Each wheel fork hangs under a bought slewing ring, and the fork's crown, a 25 mm plate with a 400 mm hole, is too thin and uneven to bolt it to. Design the seat between them.

All sizes are from the steering axis. The ring's outer race is 536 mm across with a 420 mm bore, and takes 16 M20 bolts on a 488 mm circle; they come from above and reach 30 mm below the race. The inner race, about 420 mm across, stands still, and its underside lies 10 mm higher than the outer race's. It is bolted from below through the fork, with 16 M20 hexagon heads on a 350 mm circle. On one side a fixed guard comes within 271 mm of the axis. The seat passes 200 kN down, 21 kN m of tilting moment and 30 kN m of steering torque. It works outdoors. Yearly need: 80.

A slewing ring needs a flat, stiff face and deep threads, which calls for thick plate. I use a ring of 40 mm S355, plasma-cut and welded on the crown. Welding warps it, so 0.5 mm is then ground off the seat, leaving 39.5 mm.

The outside is 530 mm, which leaves 6 mm to the guard and 11 mm of metal outside each thread. The bore is 400 mm, like the crown's. The seat so reaches 10 mm under the inner race, but turns 10 mm below it. The inner race's bolt heads reach about 385 mm across their corners, so they and the wrench pass through.

Sixteen M20 threads on 488 mm are drilled and tapped in a jig. The bolts engage 30 mm, one and a half diameters, which suits S355. Steering torque asks 30 / 0.244 / 16 = 7.7 kN of each bolt sideways, and tilting adds about 11 kN of pull. Both are small beside an M20's preload, so friction holds the joint.

The model, in CadQuery:

```python
"""Ring pad."""

import cadquery as cq

EDGE_BREAK = 0.3  # on plate edges that stay open to the hand
SEAT_STOCK = 0.5  # ground off the slewing rings' seats once they are welded on
FORK_W = 580
CHEEK_T = 25
FORK_ROOM = FORK_W - 2 * CHEEK_T
CROWN_HOLE = 400
PAD_T = 40 - SEAT_STOCK
OUTER_CIRCLE = 488
RING_BOLTS = 16

result = (
    cq.Workplane("XY")
    .circle(FORK_ROOM / 2)
    .circle(CROWN_HOLE / 2)
    .extrude(PAD_T / 2, both=True)
    .faces("|Z")
    .edges()
    .chamfer(EDGE_BREAK)
    .faces(">Z")
    .workplane()
    .polarArray(OUTER_CIRCLE / 2, 180 / RING_BOLTS, 360, RING_BOLTS)
    .hole(20)  # M20
)
```
